In each of our pump's two heads, a removable body carries the inlet valve's seat. It sits in a pocket 26 mm across and 17 mm deep; heights run from the pocket's floor.

A recess in the floor, 22 mm across and 2 mm deep, holds a rubber disc 21.8 mm across and 1.2 mm thick. The disc's rim, outside 18 mm, seals when squeezed by 0.2 mm. Its flap, 12.5 mm across, shuts against this body and opens away from it.

Gas enters through a 9 mm passage in the pocket's side, centred 7.5 mm up. An O-ring of 2 mm cord must seal the body above it. A flat plate covers the pocket, with a hollow 10.3 mm across and 4 mm deep over the centre.

Technicians take the body out by hand to wipe it. It meets water, ethanol and dilute acid at up to 1 bar gauge, 5 to 40 °C. We need 3,000 a year.

The gas arrives from the side and must leave through the flat foot. A waist 10 mm across and 7 mm high forms a ring channel, so the body works turned any way.

Four 3.5 mm holes lead from the waist to the seat. They must stay under the 12.5 mm flap, so they start 3.5 mm from the axis. Straight holes there would run into the waist's core and open by only 0.25 mm. Leaning 25° outward, they break into the channel, and the flap still overlaps them by 0.8 mm.

The foot reaches 1 mm below a shoulder that rests on the pocket's floor. That leaves 1 mm for the 1.2 mm disc, so the squeeze doesn't depend on the fitter.

The O-ring's groove leaves 1.55 mm for the 2 mm cord, a squeeze of 22%. A 9 mm knob on top, inside the plate's hollow, gives fingers a hold.

PTFE withstands all the vapours. The body is round, so it is turned from rod and then drilled.

CAD program (build123d, mm):

```python
"""Inlet valve body. Its flat foot is the seat, at z = 0, which lies 1 mm below the pocket's floor.

HEAD_T, SEAT_Z, POCKET_FLOOR and BODY_Z are heights from the head's joint face, 9 mm below that floor.
"""

from build123d import *

CUT = Mode.SUBTRACT
EDGE = 0.5
HEAD_T = 26
DISC_D, DISC_T, NIP = 21.8, 1.2, 0.2  # a valve disc is clamped by its rim, which seals, and its flap springs shut
SEAT_Z = 7
POCKET_FLOOR = 9
BODY_Z = SEAT_Z + DISC_T - NIP
VALVE_L = HEAD_T - BODY_Z
INLET_D = 26
VALVE_PLAY = 0.05
SEAL_DEPTH = 1.55
SEAL_AT = 14.2
SEAL_W = 2.5
WAIST_FROM, WAIST_TO, WAIST_D = 5.5, 12.5, 10
KNOB_D = 9
KNOB_NECK = 6
KNOB_GAP = 2
KNOB_H = 3.5
HOLE_D = 3.5
SEAT_HOLES = PolarLocations(3.5, 4).locations
LEANING_HOLES, LEANING_L = [place * Rot(0, 25, 0) for place in SEAT_HOLES], 9  # from the inlet body's seat out into its waist


def turned(*profile):
    """A solid of revolution about z from (radius, z) corners."""
    with BuildPart() as solid:
        with BuildSketch(Plane.XZ):
            Polygon(*profile, align=None)
        revolve(axis=Axis.Z)
    return solid.part


def valve_foot(pocket):
    """The spigot that clamps the disc's rim, and the shoulder that stops it on the pocket's floor."""
    r, shoulder = pocket / 2 - VALVE_PLAY, POCKET_FLOOR - BODY_Z
    return [(DISC_D / 2 - 0.2, 0), (DISC_D / 2, 0.2), (DISC_D / 2, shoulder), (r - EDGE, shoulder), (r, shoulder + EDGE)]


def valve_blank(pocket):
    r, root, knob = pocket / 2 - VALVE_PLAY, pocket / 2 - SEAL_DEPTH, VALVE_L + KNOB_GAP
    return turned((0, 0), *valve_foot(pocket), (r, WAIST_FROM), (WAIST_D / 2, WAIST_FROM), (WAIST_D / 2, WAIST_TO), (r, WAIST_TO),
                  (r, SEAL_AT), (root, SEAL_AT), (root, SEAL_AT + SEAL_W), (r, SEAL_AT + SEAL_W), (r, VALVE_L),
                  (KNOB_NECK / 2, VALVE_L), (KNOB_NECK / 2, knob), (KNOB_D / 2, knob), (KNOB_D / 2, VALVE_L + KNOB_H), (0, VALVE_L + KNOB_H))


with BuildPart() as body:
    add(valve_blank(INLET_D))
    with Locations(*LEANING_HOLES):
        Cylinder(HOLE_D / 2, 2 * LEANING_L, mode=CUT)

result = body.part
```
